A robot's forearm has a gear at the rear and a reducer at the front. A shaft must join them while two other shafts run through its middle.

- The two hubs face each other on one axis, 694 mm apart. Their splined bores are 29 mm deep at the gear and 25 mm deep at the reducer.
- Both bores have involute splines with 55 teeth, module 0.7, 25° pressure angle and 37.45 mm inside diameter. They are greased.
- The next shaft inside is 30 mm thick and turns at a different speed, so the two must not touch.
- Peak torque is 27 N m, reversing. Top speed is about 1,800 rpm, with no bearing between the hubs.
- At assembly the gear is pushed on from behind, and the shaft must never be jammed between the hubs.
- 300 pieces a year are needed.

The inner shaft sets the bore and the splines set the ends. I use bright C45 tube, 42 mm outside and 33 mm inside, which leaves 1.5 mm of air round the inner shaft. Drawn tube may bow by 1.5 mm a metre, about 1 mm over this length, and the inner shaft may bow toward it. So both are straightened to 0.2 mm, and about 1.1 mm of air is sure. Only the ends need machining.

Each end is turned to 39.9 mm over 24 mm and hobbed. The step to the tube, 2.1 mm in diameter, forms a shoulder that stops the shaft at either hub. The length between shoulders is 693.5 mm, so 0.5 mm of end play remains.

A neck of 36.65 mm lets the hob run out before the shoulder. It is the weakest section, with a wall of 1.8 mm. At 27 N m it sees about 8 MPa in shear, so plain C45 needs no hardening. Beyond the neck's 2 mm ramp, about ten millimetres of full teeth remain at each end, pressed with about 2 MPa.

As a tube this wide, the shaft should whirl only above 10,000 rpm, far above its 1,800.

The part in build123d (millimetres):

```python
"""J4 shaft."""

import math
from collections import namedtuple
from build123d import *

Gear = namedtuple("Gear", "module teeth z0 z1 backlash angle", defaults=(0.02, 20))  # backlash: in modules, off each tooth
SLIDE_PLAY = 0.03  # off every keyed shaft end, and off the teeth of a splined one
Z = Vector(0, 0, 1)


def polar(r, degrees):
    return r * math.cos(math.radians(degrees)), r * math.sin(math.radians(degrees))


def spaced(count, start=0):
    return [start + 360 * k / count for k in range(count)]


def both(size):
    return -size, size


FOREARM = 800
HUB_NOSE = 10
SPLINE_MODULE, SPLINE_ANGLE, SPLINE_NECK, NECK_RAMP, NECK_FILLET = 0.7, 25, 12, 2, 0.8  # full-depth involute splines that centre on their flanks, greased; the hob runs out in the neck
J4_GEAR_X = 184
J5_GEAR_X = 211
J6_GEAR_X = 240
J4_SHAFT = (42, 33, 55)
SHAFT_END, END_PLAY = 24, 0.5
J4_FRONT, J5_FRONT, J6_FRONT = 280, 213, 187  # front shoulders, behind the wrist centre
J4_SPAN, J5_SPAN, J6_SPAN = (FOREARM + back - HUB_NOSE - front - END_PLAY for back, front in ((J4_GEAR_X, J4_FRONT), (J5_GEAR_X, J5_FRONT), (J6_GEAR_X, J6_FRONT)))


def outline(points):
    """A face through corners (x, y) or (x, y, radius)."""
    corners, edges = [], []
    for before, corner, after in zip([points[-1], *points], points, [*points[1:], points[0]]):
        p = Vector(*corner[:2])
        if len(corner) == 2:
            corners.append((p, None, p))
            continue
        a, b = (Vector(*before[:2]) - p).normalized(), (Vector(*after[:2]) - p).normalized()
        half = math.acos(a.dot(b)) / 2
        leg = corner[2] / math.tan(half)
        corners.append((p + a * leg, p + (a + b).normalized() * (corner[2] / math.sin(half) - corner[2]), p + b * leg))
    for (start, middle, end), following in zip(corners, [*corners[1:], corners[0]]):
        if middle is not None:
            edges.append(Edge.make_three_point_arc(start, middle, end))
        edges.append(Edge.make_line(end, following[0]))
    return Face(Wire(edges))


def spin(profile, plane=Plane.XY, mode=Mode.ADD):
    """A profile of (radius, height), revolved about the plane's normal."""
    revolve(plane.location * Plane.XZ.location * outline(profile), Axis(plane.origin, plane.z_dir), mode=mode)


def stepped(z0, outer, inner=(), edge=0.5):
    """The profile of a turned piece from z0: steps of (diameter, up to z) outside and inside, with every free edge chamfered."""
    def chain(steps, out):
        points, z = [], z0
        for k, (d, end) in enumerate(steps):
            for at, way, other in ((z, 1, k - 1), (end, -1, k + 1)):
                free = d and (not 0 <= other < len(steps) or out * (d - steps[other][0]) > 3 * edge)
                points += [(d / 2 - out * edge, at), (d / 2, at + way * edge)][::way] if free else [(d / 2, at)]
            z = end
        return points
    return chain(outer, 1) + (chain(inner, -1) if inner else [(0, z0), (0, outer[-1][1])])[::-1]


def half_tooth(gear, r):
    """Half the angle, in degrees, of an involute tooth at radius r."""
    pitch_r = gear.module * gear.teeth / 2
    involute = lambda radius: math.tan(a := math.acos(min(1, pitch_r * math.cos(math.radians(gear.angle)) / radius))) - a
    return math.degrees(gear.module * (math.pi / 2 - gear.backlash) / (2 * pitch_r) + involute(pitch_r) - involute(r))


def tip_d(gear):
    return gear.module * (gear.teeth + 2)


def flanks(gear, root, tip):
    """Three points on each flank, in turn round the wheel, with a tooth on +x."""
    radii = root, gear.module * gear.teeth / 2, tip
    return [[polar(r, a + side * half_tooth(gear, r)) for r in radii[::-side]] for a in spaced(gear.teeth) for side in both(1)]


def toothed(sides):
    return Wire([edge for side, following in zip(sides, [*sides[1:], sides[0]]) for edge in (Edge.make_three_point_arc(*side), Edge.make_line(side[2], following[0]))])


def hob(gear):
    """The tooth spaces of a spur gear or a spline."""
    root, tip = gear.module * (gear.teeth / 2 - 1.25), tip_d(gear) / 2 + 0.1
    extrude(Pos(0, 0, gear.z0) * Face(Wire.make_circle(tip + 2), [toothed(flanks(gear, root, tip))]), amount=gear.z1 - gear.z0, dir=Z, mode=Mode.SUBTRACT)


def spline_d(teeth):
    return SPLINE_MODULE * (teeth + 2)


def spline_teeth(teeth, shoulder, way=1):
    """The spline on a shaft end that points this way along z."""
    return Gear(SPLINE_MODULE, teeth, *sorted(shoulder + way * z for z in (SPLINE_NECK, SHAFT_END)), SLIDE_PLAY / SPLINE_MODULE, SPLINE_ANGLE)


def spline_neck(teeth, shoulder, way=1):
    """The profile of the neck between that spline and its shoulder, from the teeth on."""
    tip, floor = spline_d(teeth) / 2, SPLINE_MODULE * (teeth / 2 - 1.25) - 0.05
    return [(tip, shoulder + way * (SPLINE_NECK + NECK_RAMP)), (floor, shoulder + way * SPLINE_NECK), (floor, shoulder, NECK_FILLET), (tip + 1, shoulder)]


def spline(*tip):
    spin(spline_neck(*tip), mode=Mode.SUBTRACT)
    hob(spline_teeth(*tip))


def shaft_profile(size, span):
    d, inside, teeth = size
    return stepped(-SHAFT_END, [(spline_d(teeth), 0), (d, span), (spline_d(teeth), span + SHAFT_END)])[:-2] + [(inside / 2, span + SHAFT_END), (inside / 2, -SHAFT_END)]


def shaft_ends(size, span):
    return (size[2], span, 1), (size[2], 0, -1)


size = J4_SHAFT
span = J4_SPAN

with BuildPart() as bar:
    spin(shaft_profile(size, span))
    for tip in shaft_ends(size, span):
        spline(*tip)

result = bar.part
```
